- Carries a 69 g fan rotor at 2,000 rpm, five years without a stop.
- Datum: fan axis at the outlet face, z towards the inlet.
- Bearing: oiled bronze sleeve, bore 3.00 mm, z = 5.5 to 16.5. Pressing it in closes the bore by up to 0.009. Wanted play: 0.01 to 0.05.
- Thrust: the lower tip runs on a flat plastic pad at z = 3, drawn down by a magnet behind it.
- Retention: a split plastic washer, hole 2.7, 0.25 thick, lies loose between z = 5 and 5.5. It must spread over the tip and snap in.
- Oil: a felt ring with a 4 mm hole, from z = 16.5 to 17.5, should catch oil that creeps up. A nylon oil ring with a 3.2 mm hole covers it, from z = 17.5 to the bearing tube's top at z = 18.
- Rotor: brass boss, bore 3 mm, z = 19 to 23.5, thin-walled above z = 22.8. No glue.
- 40,000 a year.

The magnet has to attract the shaft, and the surface has to outlast years on an oil film. Hardened 420 stainless does both. It is turned, hardened and ground.

The journal is 2.97 mm, which leaves 0.03 mm of play, or about 0.02 once the bearing has closed. The lower end is rounded by 1.2 mm: it runs on a small spot, so friction is low, and it spreads the washer as it passes. The washer then closes into a groove 2.1 mm in diameter and 1.3 long. It overlaps the journal by 0.13 mm all round and has room to float.

A second groove, 0.7 mm wide, faces the felt. Oil that creeps up the shaft is thrown off at its edge instead of reaching the rotor.

The top is 3.02 mm for a press fit in the boss. Its last 0.8 mm tapers to 2.85, which leads it in and leaves the thin end of the boss unstretched.

The part in FreeCAD (millimetres):

```python
"""Shaft."""

import math

import FreeCAD as App
import Part
from FreeCAD import Vector

hub_top = 23.5
boss_low = 19
journal_d, groove_d, groove_z, groove_w, shaft_low = 2.97, 2.1, 4.6, 1.3, 3
press_d, pilot_d, pilot_l = 3.02, 2.85, 0.8  # H7/s6 in the boss; the tapered end leads in, and leaves the boss's thin nose unstretched
tube_top = 18
tip_round = 1.2
felt_t = 1
oil_ring_t = 0.5
sling_d, sling_w = 2.5, 0.7  # a groove throws creeping oil off the shaft into the felt, which wicks it back to the bearing
bearing_top = tube_top - oil_ring_t - felt_t
sling_z = bearing_top + (felt_t - sling_w) / 2


def shaft_seat():
    return [
        Vector(press_d / 2, 0, boss_low),
        Vector(press_d / 2, 0, hub_top - pilot_l),
        Vector(pilot_d / 2, 0, hub_top),
    ]


def groove(d, z, w):
    base = Vector(0, 0, z)
    return Part.makeCylinder(journal_d, w, base).cut(Part.makeCylinder(d / 2, w, base))


r = journal_d / 2
tip_start = Vector(r - tip_round, 0, shaft_low)
tip_mid = Vector(
    r - tip_round + tip_round * math.sin(math.pi / 4),
    0,
    shaft_low + tip_round - tip_round * math.cos(math.pi / 4),
)
tip_end = Vector(r, 0, shaft_low + tip_round)
tip = Part.Arc(tip_start, tip_mid, tip_end).toShape()
outline = Part.makePolygon(
    [tip_end, Vector(r, 0, boss_low)]
    + shaft_seat()
    + [Vector(0, 0, hub_top), Vector(0, 0, shaft_low), tip_start]
)
profile = Part.Face(Part.Wire([tip] + outline.Edges))
shaft = (
    profile.revolve(Vector(0, 0, 0), Vector(0, 0, 1), 360)
    .cut(groove(groove_d, groove_z, groove_w))
    .cut(groove(sling_d, sling_z, sling_w))
)

result = shaft
Part.show(result)
```
